Where the motor leads of a quadcopter leave the body, something must hold them down on the frame. Datum: the frame plate's top, on the arm's axis; x along the arm, y toward the aircraft's nose or tail, in mm.
- Three leads, 2.7 across and 2.8 apart, run along x, centred on y 0. They are already taped down when this part goes on.
- One of the arm's M3 screws passes at (0, 8.8) and is fully tightened here. It has a steel sleeve: 5 across and 1.5 long, under a flange 6.4 across and 0.6 thick.
- The plate is 3 thick, with 2.4 holes at (±5.2, 7.4). Its edge is at y 13.5, and it ends 8 from the datum on the tape's side, where the leads step down to the arm.
- Tape round the arm begins 12.5 from the datum, at either end depending on the corner.
- One shape for all four arms; 20,000 a year.

The leads are already taped down, so this is a hood that goes on from above, open below. Its way is 8.6 × 2.9 mm, which just takes three leads side by side.

At this number it is moulded, in PA6, with a plain open-and-shut mould: the core forms the leads' way and the pegs. Straight faces would scrape along the steel as the mould opens, so the way's sides, the pegs, and the sleeve's hole and recess have 1° of draft. It widens the way to 8.7 mm at the plate, and takes 0.07 mm off the pegs toward their tips.

Nylon creeps under a tight screw, and that screw also holds the arm. The ear is therefore 1.4 mm thick, 0.1 mm less than the sleeve's shank, and the screw bears on steel. Two pegs of 2.1 mm stop the hood from turning about its single screw.

It is 20 mm long, short of the tape, and symmetrical end to end, so it serves left and right arms. Toward the tape it overhangs the plate's end by 2 mm. Flanks and ends slope up to a crown 4.2 mm high. Left bare, the sloping ends would cut the way's roof to a 50° edge, 8.2 mm from the middle and on the mould's parting line, where it could chafe the leads. Both mouths of the way are therefore rounded to 0.4 mm, which also lifts the parting line over the leads to 0.4 mm above the way. The ear's tip is rounded and stays inside the plate's edge.

The model, in build123d:

```python
"""Lead clamp. A low hood with sloping flanks and ends, which goes on over the leads. Two pegs locate it, and the arm's screw is tightened through a steel sleeve in its ear."""

import math
from build123d import *

UP = (Align.CENTER, Align.CENTER, Align.MIN)
DOWN = (Align.CENTER, Align.CENTER, Align.MAX)
PLAY, DRAFT = 0.15, 0.6  # on each side of what a moulding slides over; degrees, where drafted() is given no other
SLOPE = math.tan(math.radians(1))  # draft of the way, the pegs, and the sleeve's hole and recess
CLAMP_SCREW = 8.8
CLAMP_L = 20
CLAMP_HALF = 6
CLAMP_CROWN = 4.2
CLAMP_EAR = 1.4
CLAMP_H = 4.2
LEAD_WAY = (8.6, 2.9, 1.3)  # three motor leads side by side
MOUTH_R = 0.4  # keeps the way's ends from chafing them
CLAMP_PEGS = (5.2, 7.4)
PEG_D = 2.1
BUSH_D = 5
BUSH_FLANGE = (6.4, 0.6)


def pair(x, y):
    return [(x, y), (-x, y)]


def both_sides(half):
    """An outline from its half at positive x."""
    return half + [(-x, *rest) for x, *rest in reversed(half) if x]


def outline(corners):
    """A face through (x, y) or (x, y, corner radius)."""
    points, bends = [Vector(c[0], c[1]) for c in corners], []
    for k, (here, corner) in enumerate(zip(points, corners)):
        back, on = (points[k - 1] - here).normalized(), (points[(k + 1) % len(points)] - here).normalized()
        radius, half = corner[2] if len(corner) > 2 else 0, math.radians(back.get_angle(on)) / 2
        run = radius / math.tan(half)
        bends.append((here + back * run, here + (back + on).normalized() * (radius / math.sin(half) - radius) if radius else here, here + on * run))
    edges = []
    for (start, middle, end), following in zip(bends, bends[1:] + bends[:1]):
        if (end - start).length > 1e-6:
            edges.append(Edge.make_three_point_arc(start, middle, end))
        edges.append(Edge.make_line(end, following[0]))
    face = Face(Wire(edges))
    return face if face.normal_at().Z > 0 else -face


def drafted(plane, face, length, draft=DRAFT):
    """A prism that narrows as it leaves the plane; a negative length runs against the plane's normal."""
    prism = Solid.extrude(face, (0, 0, length))
    return plane * prism.draft(prism.faces().filter_by(Axis.Z, reverse=True), Plane.XY, math.copysign(draft, length))


def across(x):
    """The cross-section's plane at x: sketches on it are (y, z)."""
    return Plane.YZ.offset(x)


def lead_way():
    """It widens downward, and runs on below the plate's top."""
    width, height, radius = LEAD_WAY
    section = outline(both_sides([(width / 2 + 2 * height * SLOPE, -height), (width / 2, height, radius)]))
    return Solid.extrude(across(-CLAMP_L) * section, (2 * CLAMP_L, 0, 0))


end = CLAMP_L / 2
with BuildPart() as clamp:
    with BuildSketch(Plane.YZ):
        add(outline(both_sides([(CLAMP_HALF, 0), (CLAMP_HALF - 0.1, 1), (CLAMP_CROWN, CLAMP_H, 1.2)])))
    extrude(amount=end, both=True)
    with BuildSketch(Plane.XZ):
        add(outline(both_sides([(end, 0), (end - 0.1, 0.8, 1.5), (end - 2.5, CLAMP_H - 0.5), (end - 6, CLAMP_H + 0.1)])))  # the bend lets the mouths' rounding run down to the plate
    extrude(amount=CLAMP_HALF + 1, both=True, mode=Mode.INTERSECT)
    add(drafted(Plane.XY, outline(both_sides([(end - 1.5, CLAMP_HALF - 1), (0, CLAMP_SCREW + 7.2, 4.2)])), CLAMP_EAR, 5))
    add(lead_way(), mode=Mode.SUBTRACT)
    fillet(clamp.edges().filter_by(Axis.Y).filter_by_position(Axis.Z, LEAD_WAY[1] - 0.1, LEAD_WAY[1] + 0.1), MOUTH_R)  # from the roof's two edges it follows the sides
    with Locations(*pair(*CLAMP_PEGS)):
        Cone(PEG_D / 2 - 2 * SLOPE, PEG_D / 2, 2, align=DOWN)
    chamfer(clamp.edges().group_by(Axis.Z)[0], 0.3)
    for z, radius in ((0, BUSH_D / 2 + PLAY), (CLAMP_EAR, BUSH_FLANGE[0] / 2 + PLAY)):  # the sleeve's hole and recess widen upward
        with Locations((0, CLAMP_SCREW, z)):
            Cone(radius, radius + CLAMP_H * SLOPE, CLAMP_H, align=UP, mode=Mode.SUBTRACT)

result = clamp.part
```
